Turning a dial on a robotic mower raises or lowers its cutting motor. This part turns with the dial and carries the motor's cup by a pin.

Datum: the top of a guide's roof is z = 0, on the turning axis.

- Roof: 3 mm thick, bore 16.5 mm. The part hangs on it by a DIN 6799 clip, size 12.
- Deck: a bore of 16.3 mm from z = 6 to 12.7, sealed with a 13 x 2 O-ring.
- Dial: from z = 12.7 to 22.7 it grips an 11 mm end with a flat 4.5 mm from the axis; a 3.9 mm screw enters from above.
- Pin: steel, 5 mm, radial, its inner end at 25 mm radius. It travels from z = -48.8 to -8.8 in 320° of turn, and bears down with 12 N.
- Room: 37 mm radius, but only 32 mm opposite the pin, where the motor's cable runs down. The motor rises to z = -58.7, and within 11 mm radius to -55.7.
- The dial's own stops and catch take the hand's force.
- No water may pass through.
- 30,000 a year.

The part slides on a steel pin and turns in plastic bores, so it is acetal, with spindle and cam moulded in one.

The pin rests on a helical edge that faces up. It rises 45 mm a turn, which gives 40 mm in 320°. At 27 mm radius the slope is 45 / (2π x 27), or 15°. Turning the spindle against 12 N needs only 12 x 0.045 / 2π = 0.086 N m, before friction. Since the edge only carries from below, it draws straight out of the mould, and a slot's upper wall is not needed.

The cam's wall is 4 mm thick at its foot and 2.7 mm at its top. The spindle is hollow from below, which keeps its walls even and makes room for the motor's end at the highest setting. Beside the clip's groove 2.1 mm of wall remain. The core stops 2 mm short of the dial screw's hole, so no water gets through.

CAD program (build123d, mm):

```python
"""Height cam. One turn of a coarse screw: the cup's pin rides on the helical edge of a drum that hangs from the dial.
Heights are measured from the ground: the brief's z = 0, the top of the guide's roof, is DRUM_TOP here."""

import math
from build123d import *

WALL = 3                        # the guide's roof and the deck
DRAFT = 1
CORNER = 1.5
ROOT = 0.7
PILOT_D = 3.1
PILOT_L = 12
TERRACE_Z = 204
CUT_TRAVEL = 40
DRUM_TOP = 198.3
CAM_R, CAM_Z, DIAL_TURN, FOLLOWER_D, FOLLOWER_Z = (27, 30.4), 141.2, 320, 5, 169.5
DIAL_Z = 211
SPINDLE_D = 16
SPINDLE_TOP = 221
X, Y, Z = Vector(1, 0, 0), Vector(0, 1, 0), Vector(0, 0, 1)
CUT = Mode.SUBTRACT


def tan(degrees):
    return math.tan(math.radians(degrees))


def polar(radius, degrees):
    return radius * math.cos(math.radians(degrees)), radius * math.sin(math.radians(degrees))


def level(plan, z):
    return [(x, y, z, blend) for x, y, blend in plan]


def outline(corners):
    """A closed wire through corners (point, blend); each is rounded by an arc that starts the blend's length before it."""
    arcs = []
    for k, (p, blend) in enumerate(corners):
        a, b = corners[k - 1][0] - p, corners[(k + 1) % len(corners)][0] - p
        blend = min(blend, 0.48 * a.length, 0.48 * b.length)
        arcs.append((p + a.normalized() * blend, p, p + b.normalized() * blend))
    edges = []
    for k, (a, p, b) in enumerate(arcs):
        edges += [Edge.make_tangent_arc(a, p - a, b), Edge.make_line(b, arcs[(k + 1) % len(arcs)][0])]
    return Wire(edges)


def area_normal(points):
    return sum((a.cross(b) for a, b in zip(points, points[1:] + points[:1])), Vector()).normalized()


def meeting(normals):
    """The shortest move that takes a corner one unit along the normal of each face that meets there."""
    a, b, c = (sum((n * n.dot(axis) for n in normals), axis * 1e-4) for axis in (X, Y, Z))
    total = sum(normals, Vector())
    return Vector(total.dot(b.cross(c)), total.dot(c.cross(a)), total.dot(a.cross(b))) / a.dot(b.cross(c))


def inset(rings, wall, ends=True):
    """The rings of a lofted body, moved inward so that every face lies wall behind the old one."""
    grid = [[Vector(*p[:3]) for p in ring] for ring in rings]
    hand = math.copysign(1, area_normal(grid[0]).dot(grid[1][0] - grid[0][0]))
    out = []
    for i, ring in enumerate(grid):
        out.append([])
        for j, p in enumerate(ring):
            along = [p - ring[j - 1], ring[(j + 1) % len(ring)] - p]
            across = [(grid[k][j] - p) * (k - i) for k in (i - 1, i + 1) if 0 <= k < len(grid)]
            normals = [a.cross(b).normalized() * hand for a in along for b in across]
            move = meeting(normals) * -wall
            if len(across) == 1:
                cap = area_normal(ring) * hand * (1 if i == 0 else -1)
                move += across[0] * ((wall * ends - move.dot(cap)) / across[0].dot(cap))
            out[-1].append((p + move, max(rings[i][j][3] + move.dot(along[0].normalized()), 0.5)))
    return out


def grown(plan, by):
    """A plan (x, y, blend), larger all round."""
    return [(p.X, p.Y, blend) for p, blend in inset([level(plan, 0), level(plan, 1)], -by, False)[0]]


def prism(plan, z0, z1, draft=DRAFT, on=Plane.XY):
    """A plan (x, y, blend) at z0, drawn to z1; it narrows on the way by the draft."""
    first, last = ([(Vector(x, y, z), r) for x, y, r in ring] for ring, z in ((plan, z0), (grown(plan, -abs(z1 - z0) * tan(draft)), z1)))
    if draft:
        return on * Solid.make_loft([outline(first), outline(last)], True)
    return on * Solid.extrude(Face(outline(first)), (0, 0, z1 - z0))


def peg(at, d, length, way=Z, draft=0.5):
    """A pin, boss or hole of diameter d at its root; it narrows along its way by the draft."""
    way = Vector(way) * math.copysign(1, length)
    root = Plane(at, z_dir=way)
    if draft:
        return Solid.make_cone(d / 2, d / 2 - abs(length) * tan(draft), abs(length), root)
    return Solid.make_cylinder(d / 2, abs(length), root)


def pilot(at, way=Z, length=PILOT_L, d=PILOT_D):
    """The cored hole for a thread-forming screw."""
    return peg(at, d, length, way)


def tube(r0, r1, z0, z1, draft=0.5):
    """A ring wall with its root at z0, drafted inside and out."""
    taper = abs(z1 - z0) * tan(draft)
    return turned([(r0, z0), (r1, z0), (r1 - taper, z1), (r0 + taper, z1)])


def rib(a, b, z0, z1, thick=1.8, draft=0.5, on=Plane.XY):
    """A drafted rib from a to b in plan, with its root at z0."""
    a, b = Vector(*a), Vector(*b)
    way = (b - a).normalized()
    side, wires = way.cross(Z), []
    for z, taper in ((z0, 0), (z1, abs(z1 - z0) * tan(draft))):
        u, v = way * taper, side * (thick / 2 - taper)
        wires.append(Wire.make_polygon([p + Z * z for p in (a + u - v, b - u - v, b - u + v, a + u + v)]))
    return on * Solid.make_loft(wires, True)


def turned(profile):
    """A solid of revolution about z from its section: corners (r, z), or (r, z, radius) where they are rounded."""
    section = Face(Wire.make_polygon([(r, 0, z) for r, z, *_ in profile]))
    for r, z, radius in (p for p in profile if len(p) > 2):
        section = section.fillet_2d(radius, [section.vertices().sort_by_distance((r, 0, z))[0]])
    return Solid.revolve(section, 360, Axis.Z)


def one(result):
    """The result of a boolean as a single shape."""
    solids = (Compound(result) if isinstance(result, list) else result).solids()
    return solids[0] if len(solids) == 1 else Compound(solids)


def common(first, other):
    return one(first & other)


DECK_IN = TERRACE_Z - WALL


def sector(r0, r1, half, z0, z1):
    """A drafted block between two radii, half degrees to each side of +x."""
    return prism([(*polar(r, a), 0.4) for r, a in ((r0, -half), (r1, -half), (r1, half), (r0, half))], z0, z1, 0.7)


DRUM_ROOF = DRUM_TOP - WALL
CAM_LEAD = CUT_TRAVEL * 360 / DIAL_TURN
CAM_SPAN = DIAL_TURN + 30
SPINDLE_END = (11, 4.5)         # diameter and flat of the end that the dial grips
SPINDLE_CLIP, SPINDLE_SEAL = (12, DRUM_TOP + 0.3, 1.4), (13.1, DECK_IN + 4.2, 2.6)      # grooves: diameter, lower edge, width; for a DIN 6799 clip, size 12, and a 13 x 2 O-ring


def spindle_end(play, z0, z1):
    return common(peg((0, 0, z0), SPINDLE_END[0] + play, z1 - z0, Z, DRAFT), rib((0, -9), (0, SPINDLE_END[1] + play / 2), z0, z1, 20, DRAFT))


def cam_core():
    return turned([(0, CAM_Z), (13.6, CAM_Z), (13, CAM_Z + 2.2), (9, CAM_Z + 5), (8.2, DRUM_ROOF - 4, CORNER), (4, DRUM_ROOF - 3), (3.7, DIAL_Z - 3, CORNER), (0, DIAL_Z - 3)])


slope = CAM_LEAD / (2 * math.pi * CAM_R[0])
start = FOLLOWER_Z - (FOLLOWER_D / 2 + 0.1) * math.hypot(1, slope) - CAM_LEAD * CAM_SPAN / 720
edges = [Edge.make_spline([(*polar(r, -90 + CAM_SPAN * (k / 36 - 0.5)), start + CAM_LEAD * CAM_SPAN / 360 * k / 36) for k in range(37)]) for r in (CAM_R[0] - 3, CAM_R[1] + 2)]
ramp = Solid.extrude(Face.make_surface_from_curves(*edges), (0, 0, -60))
inner, outer, floor, taper = CAM_R[0] - 0.3, CAM_R[1] + 0.3, CAM_Z + 2.8, 0.75
wall = turned([(inner - 2, floor - 1), (outer + 0.75, floor - 1), (outer + 0.75, floor), (outer, floor, ROOT), (outer - taper, DRUM_ROOF), (inner + taper, DRUM_ROOF), (inner, floor, CORNER), (inner - 2, floor)])
with BuildPart() as cam:
    add(common(ramp, wall))
    add(turned([(0, CAM_Z), (CAM_R[1] + 1.2, CAM_Z), (CAM_R[1] + 1.1, floor), (16.4, floor, CORNER), (11.9, CAM_Z + 6.6, CORNER), (11, DRUM_ROOF - 0.25),
                (SPINDLE_D / 2 + 0.08, DRUM_ROOF - 0.25), (SPINDLE_D / 2 - 0.06, DIAL_Z - 1.4), (SPINDLE_D / 2 - 0.9, DIAL_Z), (0, DIAL_Z)]))
    add([sector(CAM_R[0] - 0.7, CAM_R[1] + 0.9, 7, CAM_Z + 1, start + CAM_LEAD + 1).rotate(Axis.Z, 90), spindle_end(0, DIAL_Z, SPINDLE_TOP)])
    add([cam_core(), pilot((0, 0, SPINDLE_TOP), -Z, 11), *(tube(d / 2, 9, z, z + width, 0) for d, z, width in (SPINDLE_CLIP, SPINDLE_SEAL))], mode=CUT)

result = cam.part
```
